The frame of a powered hand's palm. Datum: top of the wrist plate, on its centre; x to the little finger, y to the palm, z to the fingers (mm).
- Four finger blocks, 9.2 wide. Knuckle pins at x/y/z: -30/-1.5/93.5, -10.5/-4.8/97, 9/-2.4/95, 28.5/-1/89.5. Each block's back lies 1 behind its pin; its step rests 16.6 below, its M3 screw is 20.8 below.
- Wrist plate: M4 at x ±12.9, y -4.8; 2 mm dowels at ±3.6, -7.8. The wrist lead comes up through its centre, in a grommet 7.3 wide.
- Thumb drive: back at y -7; M3 at x 0.5, z 47.9 and 67.1. Its 3 mm stop pin: x -17.5, z 37.
- Circuit board behind: M2 at x ±12, z 23 and 57. Three connectors on its palm side, with their plugs, fill x ±5.5, z 17 to 42, forward to y -3.6; the lowest plug pulls out downward and needs 7.5 more.
- Cover screws, M3, x/z: 0/4, -25.5/68.5, 28.5/64.5, 12.8/14.
- Room: 34 wide at the wrist, 66 near the knuckles.
- Load: a bag on one finger, 12 Nm at its seat, 2.9 kN on its screw.
- 150 a year.

One finger's screw pulls with 2.9 kN on a short M3 thread, so I take 7075-T6 and mill the frame from plate, palm side first. It is then anodised.

Without its bosses the frame is 10.5 mm thick, from y -10 to 0.5. Between and above two rails I cut it down to a 3 mm web, which gives the thumb drive its seat at y -7. Only the lowest 7 mm between the rails stay 5 mm thick: that holds the dowels and a cover screw, and leaves the wrist lead its way. The rails keep more depth from the wrist up to z 48, where the bending from the fingers runs down to the two M4 screws. A 16 × 36 mm window lets the board's connectors through the web, with room to pull the lowest plug, and takes out weight too.

Each finger block lies in its own seat and needs one screw. The two middle seats have flanks on both sides, 9.26 mm apart, which leaves 0.06 mm of play. The outer two have only an inner flank, and the plate's top edge helps to keep those blocks straight. The seats have different depths, since the knuckles do. Behind the deepest one a 1 mm boss adds thread. The board stands on four bosses of the same height. The pockets' corners have a 2.6 mm radius for the cutter.

The model, in CadQuery:

```python
"""Chassis."""

import cadquery as cq

Y = (0, 1, 0)
BACKWARD = (0, -1, 0)
Z = (0, 0, 1)
LEAD_IN, PRESS = 0.3, 0.02  # a pressed pin's hole is reamed so much under
PITCH = {1.6: 0.35, 2: 0.4, 2.5: 0.45, 3: 0.5, 4: 0.7, 5: 0.8, 8: 0.5}  # thread: pitch; M8 is a fine thread
CLEAR = {2: 2.2, 2.5: 2.7, 3: 3.2, 4: 4.3}
SUNK = 2.24  # ISO 10642 head over thread
BAND_Z = 14
BAND_W = 1
FRONT = BAND_Z + BAND_W
FORK_W = 9.2
BLOCK_STEP, BLOCK_SEAT, BLOCK_SCREW = 16.6, -1, 20.8
BLOCK_END = BLOCK_SCREW + 3.4
SWING_X = -17.5
THUMB_Z = 37
SWING_Z = 57.5
STOP_PIN_D = 3
MOUNT_T = 6
MOUNT_SCREW = 9.6
FINGER_PITCH, INDEX_X = 19.5, -30
KNUCKLES = [(INDEX_X + i * FINGER_PITCH, y, z) for i, (y, z) in enumerate([(-1.5, 93.5), (-4.8, 97), (-2.4, 95), (-1, 89.5)])]
BACK_SCREWS = [(0, 4), (-25.5, 68.5), (28.5, 64.5)]  # x, z
LOW_PALM_SCREW = (12.8, 14)
CHASSIS_BACK, CHASSIS_WEB, CHASSIS_FOOT, CHASSIS_FACE, CHASSIS_R = -10, -7, -5, 0.5, 2.6
CHASSIS_SIDES = [[(-16.5, 0), (-16.5, 18), (-32.5, 66)], [(16.5, 0), (16.5, 18), (31, 60)]]
CHASSIS_RAIL, CHASSIS_FOOT_H, CHASSIS_HEAD_Z, SEAT_W = (9, 48), 7, 71.5, 9.26  # a rail's inner face and top
CHASSIS_WINDOW = (0, 25, 16, 36)  # x, z, width, height
CHASSIS_SCREWS, CHASSIS_DOWELS = [(-12.9, -4.8), (12.9, -4.8)], [(-3.6, -7.8), (3.6, -7.8)]
CHASSIS_THREAD_L, CHASSIS_DOWEL_HOLE, BOARD_THREAD_L, COVER_THREAD_RELIEF = 7.5, (2.1, 4), 5, 3
BOARD_Z = 45
BOARD_BOSS_D = 4.4
BOARD_BOSS_H = 1
BLOCK_BOSS, BLOCK_BOSS_D = (KNUCKLES[1][0], KNUCKLES[1][2] - BLOCK_SCREW), 6  # behind the deepest seat
BOARD_HOLES = [(x, y) for y in (-22, 12) for x in (-12, 12)]


def turned(profile):
    """The solid that an outline of (radius, z) gives about z."""
    return cq.Workplane("XZ").polyline(profile).close().revolve(360, (0, 0, 0), (0, 1, 0))


def hole(at, way, d, depth, mouth=0, point=False):
    """A hole from `at` along `way`; mouth: the width of its 45 degree lead-in; point: it ends in a drill's cone."""
    r = d / 2
    rim = [(r + mouth, 0), (r, mouth)] if mouth else [(r, 0)]
    tool = turned([(0, 0), *rim, (r, depth), (0, depth + 0.6 * r * point)])
    return cq.Workplane(obj=tool.val().moved(cq.Location(cq.Plane(origin=at, normal=way))))


def core_depth(d, length):
    return length + 2 * PITCH[d]


def tapped(at, way, d, length):
    """A blind thread with its core hole."""
    core = hole(at, way, d - PITCH[d], core_depth(d, length), point=True)
    return core.union(hole(at, way, d, length))


def countersunk(at, way, d, depth):
    return hole(at, way, CLEAR[d], depth, mouth=(SUNK * d - CLEAR[d]) / 2 + 0.05)


def panel(width, height, r):
    """A rectangle with round corners."""
    return cq.Sketch().rect(width, height).vertices().fillet(r)


def through(sketch, y0, y1, x=0, z=0):
    """A front view (x, z) drawn along y."""
    return cq.Workplane("XZ", origin=(x, y1, z)).placeSketch(sketch).extrude(y1 - y0)


MOUNT_X = SWING_X + FRONT + MOUNT_T / 2
MOUNT_SCREWS = [(MOUNT_X, SWING_Z + s * MOUNT_SCREW) for s in (-1, 1)]
BOARD_Y = CHASSIS_BACK - BOARD_BOSS_H


def rounded(points, radii):
    """A sketch through these corners, each rounded by its own radius; 0 leaves it sharp."""
    outline = cq.Sketch().polygon([*points, points[0]])
    for (x, y), r in zip(points, radii):
        if r:
            outline = outline.reset().vertices(cq.selectors.NearestToPointSelector((x, y, 0))).fillet(r)
    return outline.reset()


def chassis_outline():
    left, right = CHASSIS_SIDES
    tops = [(x, z - BLOCK_STEP) for x, _, z in KNUCKLES]
    crest = [(right[-1][0], tops[-1][1])] + [(x + s * (FORK_W / 2 + 1.5), z) for x, z in tops[::-1] for s in (1, -1)][1:-1] + [(left[-1][0], tops[0][1])]
    points = [*right, *crest, *left[::-1]]
    return rounded(points, [0, 8, 8, 0.5] + [CHASSIS_R] * 6 + [0.5, 8, 8, 0])


def chassis_pocket():
    """Where the palm side is cut down to the web: between the two rails, and above them for the swing drive."""
    (leg, top), low = CHASSIS_RAIL, KNUCKLES[-1][2] - BLOCK_END - 1
    points = [(-leg, CHASSIS_FOOT_H), (leg, CHASSIS_FOOT_H), (leg, top), (40, top), (40, low), (19, low), (12, CHASSIS_HEAD_Z - 0.5), (-18, CHASSIS_HEAD_Z - 0.5),
              (-22, CHASSIS_HEAD_Z - 5.5), (-40, CHASSIS_HEAD_Z - 5.5), (-40, top), (-leg, top)]
    return rounded(points, [CHASSIS_R] * len(points))


x, z, w, h = CHASSIS_WINDOW
part = through(chassis_outline(), CHASSIS_BACK, CHASSIS_FACE)
part = part.cut(through(chassis_pocket(), CHASSIS_WEB, CHASSIS_FACE))
part = part.cut(
    cq.Workplane("XY")
    .box(2 * CHASSIS_RAIL[0], CHASSIS_FACE - CHASSIS_FOOT, CHASSIS_RAIL[1] / 2, centered=(True, False, False))
    .translate((0, CHASSIS_FOOT, 0))
)
part = part.cut(through(panel(w, h, CHASSIS_R), CHASSIS_BACK, CHASSIS_FACE, x, z))

back = cq.Workplane("XZ", origin=(0, CHASSIS_BACK, 0))
part = part.union(back.pushPoints([BLOCK_BOSS]).circle(BLOCK_BOSS_D / 2).extrude(BOARD_BOSS_H))

# The seats' flanks clock the knuckle blocks, whose steps bear on the chassis' top edge.
seat = panel(SEAT_W, 2 * (BLOCK_END - BLOCK_STEP + CHASSIS_R), CHASSIS_R)
for x, y, z in KNUCKLES:
    part = part.cut(through(seat, y + BLOCK_SEAT, CHASSIS_FACE, x, z - BLOCK_STEP))
    part = part.cut(hole((x, BOARD_Y, z - BLOCK_SCREW), Y, 3, 20))
for x, z in [*BACK_SCREWS, LOW_PALM_SCREW]:
    part = part.cut(hole((x, CHASSIS_BACK, z), Y, 3, 20))
for x, z in BACK_SCREWS[1:]:  # no thread where the seats break in
    part = part.cut(hole((x, CHASSIS_FACE, z), BACKWARD, CLEAR[3], COVER_THREAD_RELIEF, point=True))
for x, z in MOUNT_SCREWS:
    part = part.cut(countersunk((x, CHASSIS_BACK, z), Y, 3, 5))

board_places = [(x, BOARD_Z + y) for x, y in BOARD_HOLES]
part = part.union(back.pushPoints(board_places).circle(BOARD_BOSS_D / 2).extrude(BOARD_BOSS_H))
for x, z in board_places:
    part = part.cut(tapped((x, BOARD_Y, z), Y, 2, BOARD_THREAD_L))
part = part.cut(hole((SWING_X, CHASSIS_FACE, THUMB_Z), BACKWARD, STOP_PIN_D - PRESS, 20, LEAD_IN))
for x, y in CHASSIS_SCREWS:
    part = part.cut(tapped((x, y, 0), Z, 4, CHASSIS_THREAD_L))
for x, y in CHASSIS_DOWELS:
    part = part.cut(hole((x, y, 0), Z, *CHASSIS_DOWEL_HOLE, point=True))

result = part
```
